In the head of an indoor charging robot, an air cylinder body 112 mm high must be fixed by its side to a mounting block; one part a year does this. Measured from the cylinder's rear face and its middle height, the body has M8 threads 28 and 61 mm forward, 21 mm above and below, and 5 mm dowels 45 and 100 mm forward, while the block lies 16 mm out from the body's side and sends M6 screws in at 124 and 156 mm, 3 and 29 mm up. A cable-chain bracket sits on top with two M5 screws at 28 and 56 mm, and the extended connector loads the joint with 35 N·m of weight and up to 50 N·m sideways.

Sideways load governs, since it bends the plate across its thickness. At 16 × 112 mm the section modulus is 112 × 16² / 6 = 4,780 mm³, and 50 N·m gives 10 MPa before the holes. The same thickness gives the M6 screws enough thread, so they need no nuts behind, where the cylinder lies.

Weight acts in the plate's own plane and tries to slip the joint. The dowels, 55 mm apart, could carry all of it: 35 / 0.055 = 640 N, or 32 MPa in a 5 mm pin. The front one sits in a slot, which forgives a small error in their distance.

The plate is milled from 6061-T6 and runs from 16 to 169 mm, so it covers both screw groups. M8 heads are sunk 9 mm, and the bracket's M5 threads go 15 mm into the top edge.

CAD program (build123d, mm):

```python
"""Head plate. Z runs forward from the cylinder's rear face, Y up from its middle height, and X from its axis towards the block: the body's side lies at X = 24."""

from build123d import *

CUT = Mode.SUBTRACT
X = Vector(1, 0, 0)
Y = Vector(0, 1, 0)
BOTH = (-1, 1)
CLEAR = {3: 3.4, 4: 4.5, 5: 5.5, 6: 6.6, 8: 9}
COUNTERBORE = {3: 6.2, 4: 7.8, 5: 9.5, 6: 11, 8: 14}
LEAD = 0.5  # lead-in chamfer of the dowels' hole and slot
DOWEL_D = 5
DOWEL_HOLE = 8
DOWEL_SLOT = (7, 5.02)
BODY_W = 48
BODY_H = 112
BODY_HOLES, BODY_BLIND, BODY_ROW, BODY_DOWELS = (61, 187, 231), 28, 21, (45, 100)
PLATE_T = 16
PLATE_END = 169
BLOCK_H = 80
BLOCK_SIDE, BLOCK_MID = BODY_W / 2 + PLATE_T, (BODY_H - BLOCK_H) / 2
BLOCK_SIDE_SCREWS = [(BLOCK_MID + s * 13, z) for s in BOTH for z in (124, 156)]
BRACKET_SCREWS = (28, 56)


def on_x(points, x):
    return [(x, y, z) for y, z in points]


def facing(point, way):
    """The place at a point whose Z axis looks along way."""
    return Plane(origin=point, z_dir=way).location


def block(x0, x1, y0, y1, z0, z1, mode=Mode.ADD):
    with Locations(((x0 + x1) / 2, (y0 + y1) / 2, (z0 + z1) / 2)):
        Box(abs(x1 - x0), abs(y1 - y0), abs(z1 - z0), mode=mode)


def bosses(d, points, way, length, mode=Mode.ADD):
    with Locations(*[facing(p, way) for p in points]):
        Cylinder(d / 2, length, align=(Align.CENTER, Align.CENTER, Align.MIN), mode=mode)


def holes(d, points, way, depth, lead=0):
    """Holes from the points along way; tapped ones have their major diameter."""
    bosses(d, points, way, depth, CUT)
    if lead:
        with Locations(*[facing(p, way) for p in points]):
            Cone(d / 2 + lead, d / 2, lead, align=(Align.CENTER, Align.CENTER, Align.MIN), mode=CUT)


def counterbores(size, points, way, depth, sunk):
    holes(CLEAR[size], points, way, depth)
    holes(COUNTERBORE[size], points, way, sunk)


def slot(length, width, centre, along, way, depth, mode=CUT, taper=0):
    with BuildSketch(Plane(centre, along, way), mode=Mode.PRIVATE) as outline:
        SlotOverall(length, width)
    extrude(outline.sketch, depth, dir=way, taper=taper, mode=mode)


def dowel_seats(points, way):
    """A reamed hole for the first dowel, and for the second a slot that points at it and takes up the scatter of their distance."""
    first, second = map(Vector, points)
    holes(DOWEL_D, [first], way, DOWEL_HOLE, LEAD)
    slot(*DOWEL_SLOT, second, second - first, way, DOWEL_HOLE)
    slot(*[size + 2 * LEAD for size in DOWEL_SLOT], second, second - first, way, LEAD, taper=45)


inner = BODY_W / 2
with BuildPart() as plate:
    block(inner, BLOCK_SIDE, -BODY_H / 2, BODY_H / 2, 16, PLATE_END)
    counterbores(8, [(BLOCK_SIDE, s * BODY_ROW, z) for s in BOTH for z in (BODY_BLIND, BODY_HOLES[0])], -X, PLATE_T, 9)
    holes(6, on_x(BLOCK_SIDE_SCREWS, inner), X, PLATE_T)
    dowel_seats([(inner, 0, z) for z in BODY_DOWELS], X)
    holes(5, [(inner + PLATE_T / 2, BODY_H / 2, z) for z in BRACKET_SCREWS], -Y, 15)

result = plate.part
```
